When a vacuum pump stops, a valve under its inlet flange must shut by itself, so that the vessel keeps its vacuum and gets no oil. Design the moving disc. It closes upwards.

All distances are below the valve seat, on one vertical axis:

- Seat: a flat ring, 24 mm inside and 26 mm outside.
- Rubber facing: a separate washer, 28 × 5 × 1 mm, carried on top of the disc and squeezed 0.1 mm when shut.
- Spring: very soft, 16.3 mm inside and 17 mm outside, standing at 21.4 mm and pushing the disc up.
- Guide: a 3.2 mm bore from 21.4 mm down to a closed floor at 37.7 mm. A 5 mm cross hole, centred at 34.7 mm, drains it into the pump's inlet port.

The valve should open as much area as the 24 mm inlet. Gas flow alone opens it. Shut, it bears 1 bar from below. Oil vapour and damp gas reach it. Quantity: 3,000 a year.

The soft spring has to lift the disc's whole weight, so the disc is thin and turned from 6061-T6 bar. It weighs 2.4 g, or 3.5 g with its facing; in steel the two would weigh about 8 g.

The plate is 28 mm across, 1 mm past the seat all round, and 0.8 mm thick. One bar from below gives about 1.24 × 0.1 × 12.5² / 0.8² = 30 MPa, even without the boss underneath. That boss is 16 mm across and centres the spring.

The disc travels 6 mm, of which the facing's squeeze takes 0.1 mm. That opens π × 24 × 5.9 = 445 mm², 2% less than the inlet's 452 mm²; a stem 0.1 mm shorter would make them equal. The 3 mm stem sets this lift: it ends 30 mm below the plate and lands on the guide's floor. Shut, it still has 10 mm in the guide.

The facing is buttoned on, without glue. Its 5 mm hole stretches over a 7 mm head with a chamfered top and closes round a 5 mm neck, 1 mm high.

The part in CadQuery (millimetres):

```python
"""Valve disc. Anti-suckback disc: its facing is buttoned on above, and a boss centres the spring below.

Z points up from the plate's underside, which is 1.7 mm below the valve seat when shut.
"""

import cadquery as cq

DISC_D = 28
DISC_T = 0.8
DISC_BOSS = 16
DISC_BOSS_H = 0.6
STEM_D = 3
STEM_L = 30
FACING_T = 1
BUTTON_NECK = 5
BUTTON_D = 7
BUTTON_H = 1.5

neck = DISC_T + FACING_T

profile = [
    (0, -STEM_L),
    (STEM_D / 2 - 0.4, -STEM_L),
    (STEM_D / 2, 0.4 - STEM_L),
    (STEM_D / 2, -DISC_BOSS_H),
    (DISC_BOSS / 2, -DISC_BOSS_H),
    (DISC_BOSS / 2, 0),
    (DISC_D / 2, 0),
    (DISC_D / 2, DISC_T),
    (BUTTON_NECK / 2, DISC_T),
    (BUTTON_NECK / 2, neck),
    (BUTTON_D / 2, neck),
    (BUTTON_D / 2, neck + 0.5),
    (BUTTON_NECK / 2 - 0.5, neck + BUTTON_H),
    (0, neck + BUTTON_H),
]

result = cq.Workplane("XZ").polyline(profile).close().revolve(360, (0, 0, 0), (0, 1, 0))
```
